- Left side of a centrifuge cabinet. It holds up the deck and lets cooling air through.
- Datum: cabinet centre, z from the bench. Outer face x −237.5.
- Floor top z 25; M4 screws come up at x −222, y −198, 30 and 255.
- Deck underside z 191; an M4 stud hangs at (−220, −197). The wall goes on after the deck, from the side.
- Rear panel: inner face y 278; M4 screws at x −223, z 42, 108 and 174.
- Front cover ends at y −211.4.
- The chamber's rim, 224 radius about (0, 42), fills z 177 to 185. Lugs on it, up to z 191, reach x −217 near y 0 and 84.
- Lid release: a 4 mm rod enters at y −168, z 157.
- Air: at least 1,000 mm² between y −50 and 260, z 45 and 100, no opening over 4 mm.
- One M4 earth point. Load at most 180 N downward. 300 a year.

A flat sheet would give nothing to screw into. I fold 1.5 mm DC01 inwards by 24 mm at bottom, top and rear, then coat it white. Each flange meets one neighbour. M4 press nuts in the bottom and rear flanges take screws from outside, since most of them can't be reached from inside once the wall is on.

The chamber's lugs reach x −217, past the flange's edge at −213.5. So the top flange is cut back over 190 mm to a 12 mm strip, which in plan clears the lugs by 8.5 mm and the rim by 1.5 mm. The slot for the deck stud is open inwards, and the wall slides onto it from the side.

Air passes 180 holes of 3 mm: 180 × 7.07 = 1,270 mm². A 5 mm hole admits the release rod. The rear flange starts 4 mm above the floor and ends 4 mm below the deck, so the folds don't collide at the corners.

CAD program (FreeCAD, mm):

```python
"""Left wall."""

import math
import FreeCAD as App
import Part
from FreeCAD import Vector

SIDE = 237.5
BACK = 280
BASE_Z = 25
DECK_Z = 193
SKIN, PLATE = 1.5, 2
UNDER_DECK = DECK_Z - PLATE
SEAM_Y = -211
VENTS_AT, VENT_D, VENT_GRID = (110, 73), 3, (10, 8, 30, 6)
FLANGE = 24
WALL_SCREWS = [(s * 222, y) for s in (1, -1) for y in (-198, 30, 255)]
WALL_STUDS = [(s * 220, -197) for s in (1, -1)]
REAR_SCREWS = [(s * 223, z) for s in (1, -1) for z in (42, 108, 174)]
AXIS_Y = 42
STUD_HOLE = 6.5
BAR_Z = 157
RELEASE_Y = -168
WALL_EARTHS = [(223, -80), (-223, -80)]
CLINCH = {4: (5.4, 7.9, 2), 6: (8.7, 11, 4)}

X, Y, Z = Vector(1, 0, 0), Vector(0, 1, 0), Vector(0, 0, 1)


def outline(points):
    """A polygon; a third number rounds that corner."""
    corners = []
    for i, (x, y, *bend) in enumerate(points):
        p = Vector(x, y, 0)
        if not bend:
            corners.append([p])
            continue
        r = bend[0]
        a = (Vector(*points[i - 1][:2], 0) - p).normalize()
        b = (Vector(*points[(i + 1) % len(points)][:2], 0) - p).normalize()
        half = a.getAngle(b) / 2
        reach = r / math.tan(half)
        middle = p + (a + b).normalize() * (r / math.sin(half) - r)
        corners.append([p + a * reach, middle, p + b * reach])
    edges = []
    for corner, following in zip(corners, corners[1:] + corners[:1]):
        if len(corner) == 3:
            edges.append(Part.Arc(*corner).toShape())
        edges.append(Part.LineSegment(corner[-1], following[0]).toShape())
    return Part.Face(Part.Wire(edges))


def strip(points, t):
    """The section of bent sheet; the points run anticlockwise along its outer face."""
    r, outer = 2 * t, [Vector(x, y, 0) for x, y in points]
    normals = [Vector(a.y - b.y, b.x - a.x, 0).normalize() for a, b in zip(outer, outer[1:])]
    inner = [p + (a + b) * (t / (1 + a.dot(b))) for p, a, b in zip(outer, normals[:1] + normals, normals + normals[-1:])]
    return outline([(p.x, p.y, bend) if 0 < i < len(points) - 1 else (p.x, p.y)
                    for face, bend in ((outer, r), (inner[::-1], r - t)) for i, p in enumerate(face)])


def hole(r, at, axis):
    """A cutter through the skin, centred on its outer face."""
    return Part.makeCylinder(r, 4 * SKIN, at - axis * (2 * SKIN), axis)


def side_wall():
    inner, end = SIDE - FLANGE, BACK - PLATE

    channel = strip([(inner, BASE_Z), (SIDE, BASE_Z), (SIDE, UNDER_DECK), (inner, UNDER_DECK)], SKIN)
    channel.Placement = App.Placement(Vector(0, SEAM_Y, 0), App.Rotation(X, 90))
    channel = channel.extrude(Y * (end - 4 - SEAM_Y))

    rear = strip([(SIDE, end - FLANGE), (SIDE, end), (inner, end)], SKIN)
    rear.translate(Z * (BASE_Z + 4))
    rear = rear.extrude(Z * (UNDER_DECK - BASE_Z - 8))
    wall = channel.fuse(rear).removeSplitter()

    # clears the chamber's rim
    x0, x1 = inner - FLANGE / 2, inner + FLANGE / 2
    y0, y1 = AXIS_Y - 95, AXIS_Y + 95
    rim = outline([(x0, y0, 6), (x1, y0, 6), (x1, y1, 6), (x0, y1, 6)])

    # stud slot, open to the flange's edge
    x, y = WALL_STUDS[0]
    r = STUD_HOLE / 2
    a, b = Vector(x - 10, y - r, 0), Vector(x, y - r, 0)
    c, d = Vector(x, y + r, 0), Vector(x - 10, y + r, 0)
    slot = Part.Face(Part.Wire([
        Part.LineSegment(a, b).toShape(),
        Part.Arc(b, Vector(x + r, y, 0), c).toShape(),
        Part.LineSegment(c, d).toShape(),
        Part.LineSegment(d, a).toShape(),
    ]))

    cutters = []
    for face in (rim, slot):
        face.translate(Z * (UNDER_DECK - 2 * SKIN))
        cutters.append(face.extrude(Z * (4 * SKIN)))

    dy, dz, ny, nz = VENT_GRID
    for i in range(ny):
        for j in range(nz):
            y = VENTS_AT[0] + (i - (ny - 1) / 2) * dy
            z = VENTS_AT[1] + (j - (nz - 1) / 2) * dz
            cutters.append(hole(VENT_D / 2, Vector(SIDE, y, z), X))

    cutters += [hole(CLINCH[4][0] / 2, Vector(x, y, BASE_Z), Z) for x, y in WALL_SCREWS if x > 0]
    cutters += [hole(CLINCH[4][0] / 2, Vector(x, end, z), Y) for x, z in REAR_SCREWS if x > 0]
    cutters += [hole(2, Vector(x, y, BASE_Z), Z) for x, y in WALL_EARTHS if x > 0]
    return wall.cut(cutters)


part = side_wall().mirror(Vector(0, 0, 0), X)
part = part.cut(hole(2.5, Vector(-SIDE, RELEASE_Y, BAR_Z), X))  # manual lid release

result = part
Part.show(result)
```
